Operators turn a vacuum valve's drive nut by hand with this part, in room air, at up to 2.5 N·m in use and 5 N·m against the stops; 400 are needed a year. From the end face of the fixed bearing housing, the 24.96 mm nut stands out 14 mm, with a flat 12 mm from its axis over the last 11 mm, and the 14 mm drive screw inside it comes to 15 mm when the valve is open and sinks 25.7 mm when shut, which must be visible from the end. The housing's 37 mm bore is free for 4 mm inward, for a greased 34 x 1.5 mm O-ring that keeps the nut from creeping under a 45 N push on the 4 mm lead screw, and a 9.5 mm crank rod, 38 mm long with an 11 mm M6 stud, is to end no more than 95.5 mm from the housing.

The hand sets the size: at 65 mm across, 2.5 N·m takes 2,500 / 32.5 = 77 N at the rim. I turn the knob from 6061-T6 and cut 150 straight grooves, 0.4 mm deep, for grip. The crank rod's M6 thread lies 24 mm off the axis.

A 25 mm bore takes the nut and ends in a lip that rests on the nut's end, so the knob stands about 1 mm off the housing. The lip has a 15 mm hole. Open, the screw's tip shows there, 0.5 mm below the face; shut, it is far down.

An M8 set screw presses on the nut's flat. The screw's flat point is 5.5 mm across, so at 5 N·m its edge takes about 5,000 / 2.75 = 1.8 kN, which the M8 thread carries easily.

A 36.7 mm neck enters the housing with the O-ring on a 34.3 mm root, squeezed 10%. With no friction in the thread, the 45 N push would ask it to resist 45 × 4 / 2π = 29 N·mm; its drag is still to be tested.

The part in CadQuery (millimetres):

```python
"""Knob. z = 0 is its inner face, 1 mm outside the housing's end face, and z points away from the housing; the _X values count from the valve's port axis."""

import cadquery as cq

SCREW_D = 6
DRIVE_X = 238
DRIVE_T = 3
HOUSING_L = 33.5
REGISTER_H = 1.5
HOUSING_X = DRIVE_X + DRIVE_T
KNOB_X, KNOB_D, KNOB_L, KNOB_EDGE, KNURL_TEETH, KNURL_H = 275.5, 65, 14.5, 1, 150, 0.4
SET_X = 283
SET_D = 8
KNOB_GAP = KNOB_X - HOUSING_X - HOUSING_L
NECK_D = 36.7
NECK_L = 4.5
DRAG_ROOT_D = 34.3
DRAG_GROOVE_W = 2
ROD_R = 24
ROD_ANGLE = -79
BEARING_BORE = 25
NUT_X = HOUSING_X + REGISTER_H
NUT_L = 46
NUT_CLEAR = 15

knob = cq.Workplane("XY").circle(KNOB_D / 2).extrude(KNOB_L).edges("%CIRCLE").chamfer(KNOB_EDGE)

# straight knurl
knurl = (
    cq.Workplane("XY")
    .polarArray(KNOB_D / 2 + KNURL_H / 2, 0, 360, KNURL_TEETH)
    .polygon(4, 3 * KNURL_H)
    .extrude(KNOB_L)
)
knob = knob.cut(knurl)

neck = (
    cq.Workplane("XY")
    .circle(NECK_D / 2)
    .extrude(-KNOB_GAP)
    .faces("<Z")
    .workplane()
    .circle(DRAG_ROOT_D / 2)
    .extrude(DRAG_GROOVE_W)  # the drag ring, greased, keeps the knob from creeping
    .faces("<Z")
    .workplane()
    .circle(NECK_D / 2)
    .extrude(NECK_L - KNOB_GAP - DRAG_GROOVE_W)
)
knob = (
    knob.union(neck)
    .faces("<Z")
    .workplane()
    .cboreHole(NUT_CLEAR, BEARING_BORE, NUT_X + NUT_L - KNOB_X + NECK_L)  # open, the screw's tip shows here
)

rod_hole = cq.Workplane("XY").polarArray(ROD_R, ROD_ANGLE, 360, 1).circle(SCREW_D / 2).extrude(KNOB_L)
set_hole = cq.Workplane("XZ").center(0, SET_X - KNOB_X).circle(SET_D / 2).extrude(-KNOB_D)

result = knob.cut(rod_hole).cut(set_hole)
```
